- Bushy, pointed end of a toy leopard's tail, in a colour of its own. Children lift the tail by it to start the toy.
- Datum: the flat end of the tail, about 14.5 mm across. A round spigot stands on it, 9.4 mm across and 5 mm long.
- Tail and spigot are made in two halves that part along the spigot's axis. This piece should help to hold them together.
- Pull: 30 N in any direction. It must never come off, since it is small enough to swallow.
- No sharp point, and no visible gap at the joint.
- Indoor toy, 100,000 a year.

Since it must never come off, the tuft is cemented on: an ABS cap over the ABS spigot. About 4 mm of close fit round a 9.5 mm bore gives some 125 mm² of joint, so a straight pull of 30 N loads it with only 0.24 MPa. As an unbroken ring it also ties the spigot's two halves together.

The bore flares at its mouth to lead the spigot in and to leave room for spare cement. Beyond the spigot it narrows to a cone, so the wall stays fairly even and the thick tip does not sink.

A collar, 17.2 mm across and 2.8 mm high, covers the edge of the tail's 14.5 mm end and hides the joint.

Above it the tuft tapers to a blunt tip 17 mm up. Seven shallow grooves, a tenth of the radius deep, part it into locks. They run lengthwise and fade with the taper, so the piece draws straight off in a two-part mould.

CAD program (CadQuery, mm):

```python
"""Tail tuft."""

import math
import cadquery as cq

DRAFT = 1
SLIP = 0.15
TAIL_SPIGOT = 9.4
TUFT_ROWS = [(0, 7.9), (4, 7.8), (9, 6.8), (14, 4.2), (17, 1.2)]
TUFT_LOCKS = 7
TUFT_GROOVE, TUFT_COLLAR = 0.11, (17.2, 2.8)  # depth as a share of the radius; diameter and height


def loop(points):
    edge = cq.Edge.makeSpline(points, periodic=True, parameters=list(range(len(points) + 1)))
    return cq.Wire.assembleEdges([edge])


def eased(rows, count):
    """Rows at even steps, on curves through the given ones that never overshoot."""
    steps = [math.dist(a, b) for a, b in zip(rows, rows[1:])]
    rates = [[(v - u) / h for u, v in zip(a, b)] for a, b, h in zip(rows, rows[1:], steps)]
    slopes = [rates[0], *([2 * p * q / (p + q) if p * q > 0 else 0 for p, q in zip(a, b)] for a, b in zip(rates, rates[1:])), rates[-1]]
    out = []
    for i in range(count):
        s, k = i * sum(steps) / (count - 1), 0
        while k < len(steps) - 1 and s > steps[k]:
            s, k = s - steps[k], k + 1
        t, h = s / steps[k], steps[k]
        out.append([(1 + 2 * t) * (1 - t) ** 2 * a + t * (1 - t) ** 2 * h * p + t * t * (3 - 2 * t) * b + t * t * (t - 1) * h * q
                    for a, b, p, q in zip(rows[k], rows[k + 1], slopes[k], slopes[k + 1])])
    return out


def towards(at, degrees, far):
    return at[0] + far * math.cos(math.radians(degrees)), at[1] + far * math.sin(math.radians(degrees))


def tuft_skin():
    """A flame of locks, with grooves between them."""
    turns = [k * 360 / (6 * TUFT_LOCKS) for k in range(6 * TUFT_LOCKS)]
    lock = lambda a: 1.03 - TUFT_GROOVE * math.cos(math.radians(a * TUFT_LOCKS / 2)) ** 6
    rings = [[cq.Vector(*towards((0, 0), a, r * lock(a)), z) for a in turns] for z, r in eased(TUFT_ROWS, 9)]
    return cq.Solid.makeLoft([loop(ring) for ring in rings])


def tuft_room():
    r = (TAIL_SPIGOT + SLIP) / 2
    return (
        cq.Workplane("XZ")
        .polyline([(0, -1), (r + 0.7, -1), (r + 0.04, 0.8), (r - 0.01, 5.5), (r - 0.5, 9), (1, 14.5), (0, 14.5)])
        .close()
        .revolve(360, (0, 0), (0, 1))
    )


tuft = (
    cq.Workplane("XY")
    .circle(TUFT_COLLAR[0] / 2)
    .extrude(TUFT_COLLAR[1], taper=DRAFT)
    .faces(">Z")
    .edges()
    .fillet(1.2)
    .union(cq.Workplane(obj=tuft_skin()))
    .cut(tuft_room())
)

result = tuft
```
